- Purpose: hold a robot's cables just behind its connector panel, so that pull and twist never reach the contacts.
- Origin: middle of the panel, x to the right and y up. The plate stands 40 mm behind it on four M4 spacers, on 70 x 32 mm about (55, 0).
- Behind the power socket at (55, 0): five cables, the largest 9 mm, in a slit rubber grip for a 44 mm hole.
- Behind the encoder socket at (-6, -9): five cables of 6 mm in a grip for a 26 mm hole.
- At (-6, 19): a 6 mm air hose in a grommet for a 9 mm hole.
- The cables already have their contacts on when the plate is fitted.
- Panel and plate are drawn out together through a window of 196 x 58 mm, centred on the origin.
- Someone may tug either bundle with 100 N.
- 300 needed yearly.

Cables with their contacts on can't be threaded through closed holes. So each of the two large holes opens to the lower edge through a 10 mm slot, which passes the 9 mm cable sideways. The slit grip is then laid round the bundle and pressed in. The hose has a plain 9 mm hole, as it can be pushed through.

The window limits the outline. At 54 mm high, and from x = -26 to 96, the plate passes it with 2 mm to spare at top, bottom and right. That leaves 5 mm of metal above the 44 mm hole.

The encoder grip overhangs the nearest spacers by 26 mm. A 100 N tug makes 2.6 N m there. Across 45 mm of net height and 2 mm of thickness that is 87 MPa, which DC01 carries. Laser cutting gives holes and slots in one pass; deburring protects the rubber, and zinc the steel.

CAD program (build123d, mm):

```python
"""Grip plate. Stands on spacers behind the panel, and keeps the harness' pull and twist from the contacts. The cables go into it sideways, through slots.
x and y are the panel's; z = 0 is the plate's far face, 42 behind the panel, and z points toward the panel."""

from collections import namedtuple
from build123d import *

Grommet = namedtuple("Grommet", "hole length bore")
CLEARANCE = {3: 3.4, 4: 4.5, 5: 5.5, 6: 6.6, 8: 9, 10: 11, 12: 13.5, 16: 18}
HOSE_D = 6
POWER_X = 55
POWER_SCREW_SPAN = (70, 32)
SIGNAL_AT = (-6, -9)
AIR_AT = (-6, 19)
SOCKET_THREAD = 4
GRIP_PLATE_ENDS = (-26, 96)
GRIP_PLATE_H = 54
GRIP_PLATE_T = 2
GRIP_SLOT_W = 10
POWER_GRIP = Grommet(44, 11, 0)
SIGNAL_GRIP = Grommet(26, 11, 0)
HOSE_GRIP = Grommet(9, 6, HOSE_D)


def corners(span, x=0, y=0):
    return [(x + a * span[0] / 2, y + b * span[1] / 2) for a, b in ((-1, -1), (1, -1), (1, 1), (-1, 1))]


def top(z, x=0, y=0):
    """A face that looks along +z, out of the metal."""
    return Plane((x, y, z), (1, 0, 0), (0, 0, 1))


def outline(points):
    """A closed sketch through (u, v) corners; a third number rounds that corner."""
    with BuildSketch() as sketch:
        with BuildLine():
            Polyline([p[:2] for p in points], close=True)
        make_face()
        for u, v, radius in (p for p in points if len(p) == 3):
            fillet(sketch.vertices().sort_by_distance((u, v, 0))[0], radius)
    face = sketch.face()
    return face if face.normal_at().Z > 0 else -face


def cut(face, places, profile):
    """Takes a turned shape, as (radius, depth) corners, out of the metal at each place on a face."""
    tool = Solid.revolve(Plane.XZ * outline([(r, -depth) for r, depth in profile]), 360, Axis.Z)
    add([face.location * Pos(*place) * tool for place in places], mode=Mode.SUBTRACT)


def drilled(face, places, d, depth, above=0):
    cut(face, places, [(0, -above), (d / 2, -above), (d / 2, depth), (0, depth)])


with BuildPart() as plate:
    with BuildSketch():
        with Locations((sum(GRIP_PLATE_ENDS) / 2, 0)):
            RectangleRounded(GRIP_PLATE_ENDS[1] - GRIP_PLATE_ENDS[0], GRIP_PLATE_H, 6)
        for place, grip in (((POWER_X, 0), POWER_GRIP), (SIGNAL_AT, SIGNAL_GRIP)):
            with Locations(place):
                Circle(grip.hole / 2, mode=Mode.SUBTRACT)
                Rectangle(GRIP_SLOT_W, GRIP_PLATE_H, align=(Align.CENTER, Align.MAX), mode=Mode.SUBTRACT)
    extrude(amount=GRIP_PLATE_T)
    for places, d in (([AIR_AT], HOSE_GRIP.hole), (corners(POWER_SCREW_SPAN, POWER_X), CLEARANCE[SOCKET_THREAD])):
        drilled(top(GRIP_PLATE_T), places, d, GRIP_PLATE_T)

result = plate.part
```
